At the rear of a robot joint's motor, a bracket must carry an encoder reader, a small ball bearing and the drive's circuit board, and take the heat of its power stage. Heights are from its seat on the motor's end plate, which has a Ø77 pilot 1.5 mm high and M3 threads on Ø85 at 70°, 175° and 280°. A Ø76 brake stands inside, up to 17.5 mm. The reader's back face lies at 25.4 mm, with M2.5 screws on Ø71 at 75°, 180° and 285°. The bearing, Ø32 and 4 wide, starts at 29.2 mm. The board's underside is at 35.5 mm, with M3 holes on Ø85 at 80°, 185° and 290° and a Ø25 centre hole. Cables pass the centre through a Ø21 bore, gripped by a rubber bush that sits 4 mm deep in it, and the motor's leads come out sideways round 0°. Plan for 1,000 a year.

Reader and bearing must run true to the motor, so pilot, reader seat and bearing seat are all turned from one piece. 6061-T6 machines easily and spreads the power stage's heat.

It is a Ø93 cup with a 2.5 mm web across the top. Windows milled through the side leave three legs, 24 mm wide, at 75°, 180° and 285°. The wide opening round 0° lets the motor's leads out, and the uneven spacing means that cap, reader and board fit one way only.

Three posts, Ø6.5 and 3.8 mm high, hold the board over the web; a soft thermal pad fills the space under the power stage. The long M3 screws that fix the cap run down inside the legs, beside the posts.

In the middle a boss holds the bearing, 0.02 mm tight on its outer ring. A Ø24 neck rises through the board's hole and ends in the Ø21 cable bore.

CAD program (CadQuery, mm):

```python
"""Large encoder cap. Its seat on the motor's end plate, from which the brief's heights are taken, lies at z = 100.5."""

import math
import cadquery as cq

BEARING_PRESS = 0.02  # off the bore for the tail bearing, whose inner ring floats
LEAD = 0.5  # lead-in chamfer
EDGE = 0.3  # broken edge
PITCH = {2.5: 0.45, 3: 0.5, 4: 0.7, 5: 0.8, 6: 1, 8: 1.25}
CLEARANCE = {2.5: 2.9, 3: 3.4, 4: 4.5, 5: 5.5, 6: 6.6, 8: 9}

CUP_RECESS = 1
SHOULDER = 1  # beside a ball bearing's ring
PLATE_THICKNESS = 7
RING_GAP = 0.4  # between brake, motor encoder ring and output encoder ring
RING_HUB = 3.5  # takes a set screw
RING_TRACK = 1.2
ENCODER_GAP = 0.8
READER_STEP = 6, 3.8  # in the cap: width and height
CAP_PILOT = 1.5
CAP_WEB = 2.5
CAP_LEGS = 75, 180, 285  # unevenly spaced, so that cap, reader and board fit one way only
CAP_THREAD = 5.3  # of its screws in the rear plate
POST, POST_OFFSET = 6.5, 3.6  # a board's post, and how far it and the cap's screw stand from the middle of a leg
BOARD_THICKNESS = 1.6
BOARD_LIFT = 3.8
BUSH_LENGTH = 4
BUSH_RIM = 1.5

bearing_width = 20
cup_length = 30
carrier_wall = 9
stack = 25
end_turn = 5
tail_outside, tail_width = 32, 4  # carries the hollow shaft beside the encoder
cable_bore = 21  # in the cap
brake = 76
brake_length = 16
post_radius = 42.5
leg = 24
cap_screw = 35

cup_end = bearing_width - CUP_RECESS + cup_length
stack_start = cup_end + carrier_wall + 1 + end_turn
plate_start = stack_start + stack + end_turn + 1
plate_end = plate_start + PLATE_THICKNESS
brake_end = plate_end + brake_length
cap_start = plate_end - CAP_PILOT
shaft_end = brake_end + RING_GAP + RING_HUB
output_ring_start = shaft_end + RING_GAP
reader_start = output_ring_start + RING_TRACK + ENCODER_GAP
reader_end = reader_start + BOARD_THICKNESS
web_start = reader_end + READER_STEP[1]
web_end = web_start + CAP_WEB
board_start = web_end + BOARD_LIFT
bush_start = web_start + tail_width + 0.5 + BUSH_LENGTH
cap_bore = brake + 1
cap_outside = 2 * post_radius + 8


def polar(r, angle):
    return r * math.cos(math.radians(angle)), r * math.sin(math.radians(angle))


def chamfered(corners):
    """The points of an outline whose corners (r, z, c) are cut off by c."""
    points = []
    for k, (r, z, *cut) in enumerate(corners):
        for other in (corners[k - 1], corners[(k + 1) % len(corners)]) if cut else ():
            share = cut[0] / math.dist((r, z), other[:2])
            points.append((r + (other[0] - r) * share, z + (other[1] - z) * share))
        points += [] if cut else [(r, z)]
    return points


def leg_spots(radius, offset=0):
    return [polar(radius, angle + math.degrees(math.asin(offset / radius))) for angle in CAP_LEGS]


post_spots = leg_spots(post_radius, POST_OFFSET)
cap_screw_spots = leg_spots(post_radius, -POST_OFFSET)
reader_spots = leg_spots((cap_bore - READER_STEP[0]) / 2)
cap_screw_seat = cap_start + cap_screw - CAP_THREAD

# Radius and top of the boss round the tail bearing
boss, top = tail_outside / 2 + 2, board_start - 0.8

bore, wall, seat = cable_bore / 2, cap_bore / 2, (tail_outside - BEARING_PRESS) / 2
step = wall - READER_STEP[0]
shoulder, room = web_start + tail_width, bush_start - BUSH_LENGTH
cap_profile = [
    (wall, cap_start, EDGE),
    (cap_outside / 2, cap_start, EDGE),
    (cap_outside / 2, web_end),
    (boss, web_end),
    (boss, top),
    (bore + BUSH_RIM, top),
    (bore + BUSH_RIM, bush_start, EDGE),
    (bore, bush_start, LEAD),
    (bore, room),
    (seat - SHOULDER, room),
    (seat - SHOULDER, shoulder),
    (seat, shoulder),
    (seat, web_start, EDGE),
    (step, web_start),
    (step, reader_end),
    (wall, reader_end),
]

# carries the tail bearing, the reader and the drive board, and is the bridge's heat sink
cap = cq.Workplane("XZ").polyline(chamfered(cap_profile)).close().revolve(360, (0, 0, 0), (0, 1, 0))

# windows for the leads leave three legs
leg_height = web_start - cap_start
windows = cq.Workplane("XY", origin=(0, 0, cap_start)).circle(cap_outside).extrude(leg_height)
for angle in CAP_LEGS:
    windows = windows.cut(
        cq.Workplane("XY", origin=(0, 0, cap_start))
        .box(cap_outside, leg, leg_height, centered=(False, True, False))
        .rotate((0, 0, 0), (0, 0, 1), angle)
    )
cap = cap.cut(windows)

# posts, screw holes with counterbores, and reader threads
web_top = cq.Workplane("XY", origin=(0, 0, web_end))
cap = cap.union(web_top.pushPoints(post_spots).circle(POST / 2).extrude(BOARD_LIFT))
cap = (
    cap.copyWorkplane(web_top)
    .pushPoints(cap_screw_spots)
    .cboreHole(CLEARANCE[3], 6, web_end - cap_screw_seat)
)
cap = cap.copyWorkplane(web_top).pushPoints(reader_spots).hole(2.5)

# board threads
thread, depth = 3, 6
core = round(thread - PITCH[thread] + 0.01, 1) / 2
drilled = depth + 3 * PITCH[thread]
tap = (
    cq.Workplane("XZ")
    .polyline([
        (0, 0), (thread / 2, 0), (thread / 2, -depth), (core, -depth),
        (core, -drilled), (0, -drilled - 0.6 * core),
    ])
    .close()
    .revolve(360, (0, 0, 0), (0, 1, 0))
)
for x, y in post_spots:
    cap = cap.cut(tap.translate((x, y, board_start)))

result = cap
```
